Design the plate that joins an electrical supply box to its floor post. The box's back is 300 mm wide and 500 mm high, with its lower edge 950 mm above the floor. It has four M8 threads, 15 mm deep, 120 mm to each side of the centre line and 980 and 1,420 mm above the floor. Behind the plate stands an 80 mm wide post on the same centre line, which ends at 1,410 mm; the two are welded. The box weighs 10 kg, and a person may push on its edge with 300 N. Yearly need: 20, for indoor use.

A flat piece with four holes is laser work, here in 8 mm S355. The outline repeats the box's back, 300 x 500 mm, so no edge stands out beyond it. The corners are rounded to 8 mm and the edges broken by 0.4 mm, since hands come near them.

The plate overhangs the post by 110 mm on each side. A push of 300 N at the edge gives 33 N m there. Even if only 100 mm of the height bears it, the stress is 33,000 / (100 × 8² / 6) = 31 MPa.

The four 9 mm holes clear M8 screws put in from behind. An M8 x 20 passes 8 mm of plate and enters the box by 12 mm, short of the thread's end at 15.

The model, in FreeCAD:

```python
"""Stand plate, drawn lying flat: y is the height above the floor, and the box's back lies against the face at z = 8."""

import FreeCAD as App
import Part
from FreeCAD import Vector

SIDES = (-1, 1)
M8_CLEAR = 9
BREAK = 0.4  # on the plates' cut edges that a hand meets
SUPPLY_BOX = (300, 500, 150)
SUPPLY_BOX_Z = 950
SUPPLY_SCREWS = [(s * 120, SUPPLY_BOX_Z + up) for s in SIDES for up in (30, 470)]
STAND_PLATE_T = 8


def dressed(x, y, width, height, thick, corner):
    """A plate whose outline is broken on both faces."""
    plate = Part.makeBox(width, height, thick, Vector(x, y, 0))
    plate = plate.makeFillet(corner, [e for e in plate.Edges if e.BoundBox.ZLength > thick / 2])
    return plate.makeChamfer(BREAK, [e for e in plate.Edges if e.BoundBox.ZLength < thick / 2])


def clear(points, d, depth):
    """Clearance holes for screws."""
    return [Part.makeCylinder(d / 2, depth, Vector(x, y, 0)) for x, y in points]


width, height = SUPPLY_BOX[:2]
plate = dressed(-width / 2, SUPPLY_BOX_Z, width, height, STAND_PLATE_T, 8)
plate = plate.cut(clear(SUPPLY_SCREWS, M8_CLEAR, STAND_PLATE_T))

result = plate
Part.show(result)
```
